A soft wiper with a 70 mm square flange is held against the front of a slide by this piece, under four M4 screws that stand on a 60 mm circle, on the ram's two cross axes. From the flange's front face, the wiper's lip rises 3 mm through the piece and measures 46.4 mm square at its foot; 7 mm steel spacers in the flange end flush with that face and take the screws' load. A moving cover comes within 8 mm of the same face, and the screws' heads and washers use 3.7 mm of that. Weld spatter and dust get in now and then, and 1,000 are needed yearly.

This is a flat clamping frame, so it is laser cut from 1.5 mm DC01 sheet, tumbled and zinc plated. With the screw heads it stands 5.2 mm high, 2.8 mm clear of the moving cover. The wiper's lip still projects 1.5 mm beyond it and can flex.

The window is 48 mm square, 0.8 mm clear of the lip's foot on each side, so the frame holds the flange close to the lip without touching it. The outside is 69 mm square, just inside the flange.

The 4.5 mm screw holes leave 3.75 mm of metal to the window and 2.25 mm to the outer edge. That is enough, because the screws press on to steel spacers and do not bend the frame over soft urethane.

The model, in build123d:

```python
"""Wiper retainer."""

from build123d import *

WIPER_CIRCLE, WIPER_HOLE = 60, 4.5
RETAINER, RETAINER_R, RETAINER_T, RETAINER_WINDOW, RETAINER_WINDOW_R = 69, 5.5, 1.5, 48, 2


def compass(across):
    """Four points on a circle, on its axes."""
    return [(a * across / 2, b * across / 2) for a, b in ((0, -1), (1, 0), (0, 1), (-1, 0))]


with BuildPart() as retainer:
    with BuildSketch():
        RectangleRounded(RETAINER, RETAINER, RETAINER_R)
        RectangleRounded(RETAINER_WINDOW, RETAINER_WINDOW, RETAINER_WINDOW_R, mode=Mode.SUBTRACT)
        with Locations(*compass(WIPER_CIRCLE)):
            Circle(WIPER_HOLE / 2, mode=Mode.SUBTRACT)
    extrude(amount=RETAINER_T)

result = retainer.part
```
